- Front door of a delivery robot's lower compartment. It slides straight up 265 mm to open, and gets knocked by trolleys and feet.
- Datum: robot centre at floor level; x right, y rear, z up (mm).
- Opening to cover: 320 wide, z = 290 to 525.
- The robot's outer line: front at y = −245, bowed to a radius of 2,600; corners of radius 72 about (±127.9, −169.8).
- An upper door slides down outside this one and reaches 12 inward from that line. Its lower edge, shut, is at z = 556.
- The compartment's sill follows the same line, 30 inward.
- A fixed collar ends below at z = 279.
- Steel hangers bear on y = −176 each side, with screws from the rear at x = ±175.9, z = 335, 450 and 565.
- 3,000 a year, glossy.

Between the upper door and the sill there are 18 mm for everything. I set the outer face 16 mm in from the robot's line, 4 mm behind the upper door. The wall is 3 mm and the four cross ribs are 8 mm deep, which leaves 3 mm to the sill.

PC-ABS takes knocks better than plain ABS and still moulds glossy. The panel runs from z = 281 to 590, so its top stays hidden at least 33 mm behind the upper door and no gap shows.

It wraps the corners and ends at y = −176. There the outer surface still leans over 6 degrees, so the panel leaves a simple two-part mould without slides. Cut level, its top and bottom edges would have no such lean, though at the corners they run 53 mm along the pull, and they would scrape along the mould. So both close in by 1 degree toward the front, which takes 0.9 mm off each there.

Six bosses take thread-forming screws from the rear. Their rear ends stand beside the wall and are tied to it by thin webs, because a thick boss against a glossy face leaves a sink mark. About 11 mm further forward they run into the rounded corner. The screw holes core them right down to the wall, but a ring 2 mm thick still meets it, two thirds of the full wall, and would leave a faint mark there. The screws need that ring, so the wall round each boss is hollowed by 0.9 mm from inside, to 2.1 mm, open to the rear so that the core still pulls out. A trace may remain; the first mouldings will tell. The ribs taper a little for release. Behind a glossy PC-ABS face they should be no more than half as thick as its 3 mm where they meet it: at 1.9 mm, 64%, they would show as faint lines across the front. So they are 1.5 mm thick at the wall, and the webs of the bosses are no thicker there.

The part in CadQuery (millimetres):

```python
"""Lower door."""

import math
import cadquery as cq

WIDTH, LENGTH = 420, 490
SIDE_R, FRONT_R, CORNER_R = 1500, 2600, 72  # the plan: bowed sides and ends, round corners
WALL = 3
DRAFT = 1
DOOR_EDGE = -176  # y where doors and collar end
LOWER_INSET, LOWER_Z = 16, (281, 590)
PILOT = 2.3
SIDES = (1, -1)  # right, left
FAR = 600


def slope(degrees):
    return math.tan(math.radians(degrees))


def plan(inset=0.0):
    """The outline seen from above, inset from the skin: four long arcs and four corners, all tangent."""
    side, front = cq.Vector(WIDTH / 2 - SIDE_R, 0, 0), cq.Vector(0, LENGTH / 2 - FRONT_R, 0)
    gap, r1, r2 = (front - side).Length, SIDE_R - CORNER_R, FRONT_R - CORNER_R
    along, way = (r1 ** 2 - r2 ** 2 + gap ** 2) / (2 * gap), (front - side).normalized()
    corner = side + way * along + cq.Vector(0, 0, 1).cross(way) * math.sqrt(r1 ** 2 - along ** 2)
    start, end = (corner + (corner - centre).normalized() * (CORNER_R - inset) for centre in (side, front))
    middle = corner + ((start + end) * 0.5 - corner).normalized() * (CORNER_R - inset)
    x, y = WIDTH / 2 - inset, LENGTH / 2 - inset
    return (
        cq.Workplane("XY")
        .moveTo(start.x, -start.y)
        .threePointArc((x, 0), (start.x, start.y))
        .threePointArc((middle.x, middle.y), (end.x, end.y))
        .threePointArc((0, y), (-end.x, end.y))
        .threePointArc((-middle.x, middle.y), (-start.x, start.y))
        .threePointArc((-x, 0), (-start.x, -start.y))
        .threePointArc((-middle.x, -middle.y), (-end.x, -end.y))
        .threePointArc((0, -y), (end.x, -end.y))
        .threePointArc((middle.x, -middle.y), (start.x, -start.y))
        .close()
    )


def prism(inset):
    return plan(inset).extrude(1020)


def band(outer, inner):
    return prism(outer).cut(prism(inner))


def across(corners):
    """A profile in y and z, extruded over the whole width."""
    return cq.Workplane("YZ", origin=(-FAR / 2, 0, 0)).polyline(corners).close().extrude(FAR)


inset = LOWER_INSET
zs = LOWER_Z
boss_x, boss_z = 175.9, (335, 450, 565)
rib_z = (292, 390, 490, 584)
rib_depth = 8

taper = (LENGTH / 2 + DOOR_EDGE) * slope(DRAFT)  # top and bottom edge close in toward the front, for release
sides = across([(DOOR_EDGE, zs[0]), (-LENGTH / 2, zs[0] + taper), (-LENGTH / 2, zs[1] - taper), (DOOR_EDGE, zs[1])])
panel = band(inset, inset + WALL).intersect(sides)

rib_band = band(inset + WALL / 2, inset + WALL + rib_depth)
for z in rib_z:  # ribs, half as thick as the wall where they meet it
    wedge = across([(-LENGTH / 2, z - 0.94), (-206, z - 0.55), (-206, z + 0.55), (-LENGTH / 2, z + 0.94)])
    panel = panel.union(wedge.intersect(rib_band))

seats = [(s * boss_x, z) for s in SIDES for z in boss_z]
edge = cq.Workplane("XZ", origin=(0, DOOR_EDGE, 0))
hollow = prism(inset + WALL - 0.9)  # the wall is thinner round each boss and under its hole, against sink marks
within = prism(inset + WALL / 2)

panel = panel.cut(edge.pushPoints(seats).circle(10 / 2).extrude(40, taper=DRAFT / 2).intersect(hollow))
panel = panel.union(edge.pushPoints(seats).circle(6 / 2).extrude(40, taper=-DRAFT / 2).intersect(within))
for x, z in seats:  # a thin web ties each boss to the wall, so that the gloss doesn't sink
    web = edge.center(x + math.copysign(6, x), z).rect(12, 1.3).extrude(40, taper=-DRAFT / 2)
    panel = panel.union(web.intersect(within))
panel = panel.cut(edge.pushPoints(seats).circle((PILOT + 0.1) / 2).extrude(30, taper=DRAFT / 2).intersect(hollow))

result = panel
```
